- One carrier for a robot's power electronics, so that they can be wired on the bench and lowered in together.
- Datum: x from the hull's centre line, y forward from its middle.
- Stands on four M4 standoffs at x ±30, y −85 and 244.
- Room: x ±46 between the two drives; y from −100 (battery) to 347 (front plate).
- M3 fixings: contactor at x −23 and fuse holders at x 11 and 33, each at y −65 and −11; motor controller at x ±39, y 16 and 118; control board at x ±40.5, y 138.5 and 229.5.
- Receiver, video transmitter and tilt sensor are taped on from y 257 to 329, and a small in-line fuse at x −35, y 2.
- The controller must shed heat into it.
- About 0.7 kg in all, 5 g shocks, dry.
- 30 a year.

Everything here fastens from above and one unit needs cooling, so a thick flat plate suits better than a folded tray. It is 5 mm 6061, laser-cut to 90 × 427 mm, which fills the gap between the drives with 1 mm to spare each side. It is left bare, so no coat lies between it and the controller.

The 5 mm does three jobs. It gives the fourteen M3 threads enough depth to need no nuts underneath. It spreads the controller's heat along the plate. And it is stiff enough to span the 329 mm between standoffs: 0.7 kg and the plate's own 0.5 kg at 5 g are about 60 N, which bends it by 0.4 mm.

The standoff holes are 4.5 mm, for M4 screws. They are drilled like the M3 threads, as all of them are smaller than the plate is thick.

CAD program (OpenSCAD, mm):

```openscad
// Electronics plate.

$fn = 96;

MEMBER_Y = [-305, -85, 140, 244];
STANDOFF_X = 30;
// the electronics plate, which also spreads the controller's heat
PANEL_W = 90;
PANEL_START = -95;
PANEL_END = 332;
PANEL_T = 5;
FOOT_HOLES = 54;
CONTACTOR_AT = [-23, -38];
FUSES_AT = [[11, -38], [33, -38]];
CONTROLLER_AT = [0, 67];
CONTROLLER_HOLES = [78, 102];
BOARD_Y = 184;
BOARD_HOLES = [81, 91];
UNIT_SCREWS = concat(
    [for (p = concat([CONTACTOR_AT], FUSES_AT), e = [-1, 1]) p + [0, e * FOOT_HOLES / 2]],
    [for (s = [-1, 1], e = [-1, 1]) CONTROLLER_AT + [s * CONTROLLER_HOLES[0], e * CONTROLLER_HOLES[1]] / 2]
);
BOARD_SCREWS = [for (s = [-1, 1], e = [-1, 1]) [s * BOARD_HOLES[0] / 2, BOARD_Y + e * BOARD_HOLES[1] / 2]];
STANDOFFS = [for (s = [-1, 1], i = [1, 3]) [s * STANDOFF_X, MEMBER_Y[i]]];
CLEAR_4 = 4.5;

module rounded_rectangle(w, h, r) {
    offset(r = r)
        square([w - 2 * r, h - 2 * r], center = true);
}

module holes(points, r) {
    for (p = points)
        translate(p)
            circle(r = r);
}

module plate() {
    linear_extrude(height = PANEL_T)
        difference() {
            translate([0, (PANEL_START + PANEL_END) / 2])
                rounded_rectangle(PANEL_W, PANEL_END - PANEL_START, 5);
            holes(STANDOFFS, CLEAR_4 / 2);
            holes(concat(UNIT_SCREWS, BOARD_SCREWS), 1.5);
        }
}

plate();
```
